On a tote gripper, a small gearmotor turns a latch shaft whose axis lies 30 mm above a 3 mm sheet tray; this part holds the motor to the tray. From the axis at the motor's front face, x outboard, the motor has a 13 mm boss, M4 threads at x -31 and 9, 15 mm above and below the axis, and a body from x -40 to 15 that runs 33 mm back, 20 mm above and below the axis. The latch shaft begins 5 mm in front of that face, the tray's edge starts to bend up at x 15, and the tote's rim meets the tray's underside outboard of x -3, so nothing may stand out below there. The motor gives up to 3.6 N m at stall, and 600 are needed a year.

Motor face and tray meet at a right angle, which a stock 50 x 40 x 4 mm angle in 6061 already provides. It is sawn 58 mm long, drilled and tapped, with no bending or welding.

The 50 mm leg stands against the motor's front, from the tray to 20 mm above the axis. Its 4 mm thickness leaves 1 mm to the latch shaft. A 14 mm hole clears the boss, and four 4.5 mm holes take the motor's screws.

The foot runs back under the motor, where it needs no extra length. Its top is 6 mm below the motor, so screw tips have room. Two M4 threads at x -35 and -13 take screws from under the tray, with their heads inboard of the tote's rim. At stall they share 3.6 N m over 22 mm, which is 164 N each. The outboard end stops at x 15, before the tray's bend.

CAD program (CadQuery, mm):

```python
"""Latch motor angle."""

import cadquery as cq

CLEAR = {3: 3.4, 4: 4.5, 5: 5.5, 6: 6.6, 16: 17}
LATCH_RISE = 30
LATCH_OUT = 15
LATCH_FOOT_SCREWS = [(-35, -22), (-13, -22)]
ANGLE_T = 4
ANGLE_SECTION = [(y - LATCH_RISE, ANGLE_T - z) for y, z in ((0, 0), (50, 0), (50, ANGLE_T), (ANGLE_T, ANGLE_T), (ANGLE_T, 40), (0, 40))]
LATCH_MOTOR_SCREWS = [(x, y) for x in (-31, 9) for y in (-15, 15)]
CENTRE = [(0, 0)]

angle = (
    cq.Workplane("YZ", origin=(-43, 0, 0))
    .polyline(ANGLE_SECTION)
    .close()
    .extrude(LATCH_OUT + 43)
    .copyWorkplane(cq.Workplane("XY", origin=(0, 0, ANGLE_T)))
    .pushPoints(CENTRE)
    .hole(14, ANGLE_T)
    .copyWorkplane(cq.Workplane("XY", origin=(0, 0, ANGLE_T)))
    .pushPoints(LATCH_MOTOR_SCREWS)
    .hole(CLEAR[4], ANGLE_T)
    .copyWorkplane(cq.Workplane("XZ", origin=(0, -LATCH_RISE, 0)))
    .pushPoints(LATCH_FOOT_SCREWS)
    .hole(4, ANGLE_T)
)

result = angle
```
